The simulator's seat slides on two rails, and each rail needs a support from the frame. Datum: the axis of the frame's 50 mm side tube, at the middle of the seat's length. The rail's underside is 88 mm above it, and its centreline 62 mm inboard. The rail is 40 mm wide and 400 mm long, with M8 threads 300 mm apart, screwed from below. The two rails must be set parallel and to the seat's width, about 2 mm each way.

Each support carries 1.3 kN downward at 2 g. Two gussets, designed separately, will be welded under it at 92 mm before and behind the middle; they stand on cross tubes. The support is welded along the side tube's top. We need 400 a year.

The rail sits inboard of the tube as well as above it, so I fold one 5 mm mild steel plate, 400 mm long like the rail. The web rises from the tube's top and leans 30 degrees inward, and a level flange carries the rail. One bend does the job, and the bend starts outside the rail's 40 mm, so the rail lies on flat metal.

Without gussets, 1.3 kN at 62 mm would put 81 N m into the web's foot: 48 MPa over 400 mm of plate. The plate could bear that, but it would also bend the tube's thin wall. The gussets take the moment to the cross tubes.

Two slots, 13 x 8.5 mm, lie across the rail, 300 mm apart. They let each rail shift about 2.5 mm either way before its M8 screws are tightened. The web also has two 8 mm holes near its ends. Cut edges get a 0.3 mm break.

CAD program (OpenSCAD, mm):

```openscad
// Seat riser. X points outboard from the middle between the side tubes, Z up; the datum on the side tube's axis lies at x = 240, y = 0, z = 166.

$fn = 96;

TUBE_D = 50;
PLATE_T = 5;
PLATE_R = 5;
TUBE_R = TUBE_D / 2;
EDGE_BREAK = 0.3;  // the large plates are brushed: their outlines and their large openings
SIDE_X = 240;
HOOP_Z = 166;
RAIL_X = 178;
RAIL_Z = 254;
RISER_L = 400;
RISER_LEAN = 30;
RISER_INNER = 156;
RAIL_BOLT_Y = 150;
RAIL_SLOT_L = 13;
RAIL_SLOT_W = 8.5;
RISER_HOLE = 8;
RISER_HOLE_Y = 186;
RISER_HOLE_UP = 23;

RISER_FOOT = [SIDE_X, HOOP_Z + TUBE_R + PLATE_T / 2 * sin(RISER_LEAN) - 0.25];
RISER_KNEE = RISER_FOOT[0] - (RAIL_Z - PLATE_T / 2 - RISER_FOOT[1]) * tan(RISER_LEAN);

BEND_R = PLATE_R + PLATE_T / 2;  // of the mid-line
BEND_STEPS = 24;
BEND_CENTRE = [RISER_KNEE - BEND_R * tan((90 - RISER_LEAN) / 2), RAIL_Z - PLATE_T / 2 - BEND_R];
eps = 0.001;

// Points in the XZ section: d outward from the mid-line, ext beyond the end of the sheet.
function foot_at(d, ext) = RISER_FOOT
    + d * [cos(RISER_LEAN), sin(RISER_LEAN)]
    + ext * [sin(RISER_LEAN), -cos(RISER_LEAN)];
function inner_at(d, ext) = [RISER_INNER - ext, RAIL_Z - PLATE_T / 2 + d];

// Line parallel to the mid-line, from the foot around the bend to the inner end.
function face_line(d, ext) = concat(
    [foot_at(d, ext)],
    [for (i = [0 : BEND_STEPS])
        let (a = RISER_LEAN + (90 - RISER_LEAN) * i / BEND_STEPS)
        BEND_CENTRE + (BEND_R + d) * [cos(a), sin(a)]],
    [inner_at(d, ext)]
);
function reversed(list) = [for (i = [len(list) - 1 : -1 : 0]) list[i]];

// Section of the sheet, with the edges of both ends broken.
module section() {
    h = PLATE_T / 2;
    b = h - EDGE_BREAK;
    polygon(concat(
        face_line(h, -EDGE_BREAK),
        [inner_at(b, 0), inner_at(-b, 0)],
        reversed(face_line(-h, -EDGE_BREAK)),
        [foot_at(-b, 0), foot_at(b, 0)]
    ));
}

// Body below one face of the sheet, sloping at 45 degrees towards the mid-line at the side edge.
module below_face(side) {
    hull() {
        translate([0, 0, RISER_L / 2 - 2 * EDGE_BREAK])
            linear_extrude(eps)
                polygon(face_line(side * (PLATE_T / 2 + EDGE_BREAK), 20));
        translate([0, 0, RISER_L / 2 + EDGE_BREAK])
            linear_extrude(eps)
                polygon(face_line(side * (PLATE_T / 2 - 2 * EDGE_BREAK), 20));
    }
}

// Cutter that breaks both edges along one side of the folded sheet.
module side_break() {
    difference() {
        translate([RISER_INNER - 5, HOOP_Z, RISER_L / 2 - 1.5 * EDGE_BREAK])
            cube([SIDE_X - RISER_INNER + 10, RAIL_Z - HOOP_Z + 5, 2 * EDGE_BREAK]);
        difference() {
            below_face(1);
            below_face(-1);
        }
    }
}

module folded() {
    rotate([90, 0, 0])
        difference() {
            linear_extrude(RISER_L, center = true) section();
            for (m = [0, 1])
                mirror([0, 0, m]) side_break();
        }
}

// Hole or slot along x through a plate centred on z = 0, with both rims broken.
module opening(width, length) {
    shift = (length - width) / 2;
    hull()
        for (x = [-shift, shift])
            translate([x, 0, 0])
                cylinder(d = width, h = PLATE_T + 1, center = true);
    for (m = [0, 1])
        mirror([0, 0, m])
            hull()
                for (x = [-shift, shift])
                    translate([x, 0, PLATE_T / 2 - 2 * EDGE_BREAK])
                        cylinder(r1 = width / 2 - EDGE_BREAK, r2 = width / 2 + 2 * EDGE_BREAK, h = 3 * EDGE_BREAK);
}

// Cross slots, in which the sliders are set parallel and to the seat's width.
module rail_slots() {
    for (y = [-RAIL_BOLT_Y, RAIL_BOLT_Y])
        translate([RAIL_X, y, RAIL_Z - PLATE_T / 2])
            opening(RAIL_SLOT_W, RAIL_SLOT_L);
}

module riser_holes() {
    translate([RISER_FOOT[0], 0, RISER_FOOT[1]])
        rotate([0, 90 - RISER_LEAN, 0])
            for (y = [-RISER_HOLE_Y, RISER_HOLE_Y])
                translate([-RISER_HOLE_UP, y, 0])
                    opening(RISER_HOLE, RISER_HOLE);
}

difference() {
    folded();
    rail_slots();
    riser_holes();
}
```
